- Stiffens the corner where an upright post stands on the end of a level rail, in a goods rack on a mobile robot.
- Datum: where the centre lines of post and rail cross, on their common outer face; x along the rail, y up.
- Both are 38 mm square slotted aluminium profile, with the slots on the centre lines. M8 slot nuts can go anywhere in them.
- Two M8 bolts already pass through the rail at x 0 and 38; this piece goes under their heads.
- A plastic cover lies 4 mm below the rail.
- Moment between post and rail: 30 N m when the loaded robot brakes down a ramp.
- The corner is in sight and in reach of hands.
- 2,000 a year.

The post stands on the rail's end and would lean when the robot brakes. A flat plate on the outer face ties the two together and leaves the inside of the rack free.

It has five 9 mm holes at 38 mm pitch. Two share the bolts that are already there, one more holds the rail's slot, and two hold the post. The post's pair takes the 30 N m as 30/0.038 = 790 N on each screw, which presses on the hole with 790/(8 x 6) = 16 MPa. Aluminium 6061-T6 of 6 mm takes that easily.

The plate covers the full 38 mm width of both profiles and ends flush with the rail's underside, so it keeps the 4 mm to the cover. A sloping edge joins the two legs and saves the corner that carries nothing. All corners of the outline are rounded to 2 mm for the hands. They alone would leave the edges along both faces sharp, with a burr from the laser that can cut, so the plate is deburred and its outline chamfered by 0.5 mm all round on both faces. It is laser cut and needs no bend.

The part in FreeCAD (millimetres):

```python
"""Gusset. The origin is the corner hole."""

import FreeCAD as App
import Part
from FreeCAD import Vector

CLEAR = {3: 3.4, 4: 4.5, 5: 5.5, 6: 6.6, 8: 9}  # ISO 273 medium
PROFILE = 38
GUSSET_T, GUSSET_HOLES = 6, [(0, 0), (PROFILE, 0), (2 * PROFILE, 0), (0, PROFILE), (0, 2 * PROFILE)]
GUSSET_EDGE = 0.5  # all round both faces, for the hands

near, far = PROFILE / 2, 2.5 * PROFILE
points = [(-near, -near), (far, -near), (far, near), (near, far), (-near, far)]
plan = Part.makePolygon([Vector(x, y, 0) for x, y in points + points[:1]])
part = Part.Face(plan).extrude(Vector(0, 0, GUSSET_T))

corners = [e for e in part.Edges if e.BoundBox.ZLength > GUSSET_T / 2]
part = part.makeFillet(2, corners)

rims = [e for e in part.Edges if abs(e.CenterOfMass.z - GUSSET_T / 2) > GUSSET_T / 4]
part = part.makeChamfer(GUSSET_EDGE, rims)

holes = [Part.makeCylinder(CLEAR[8] / 2, GUSSET_T + 2, Vector(x, y, -1)) for x, y in GUSSET_HOLES]
result = part.cut(holes)
Part.show(result)
```
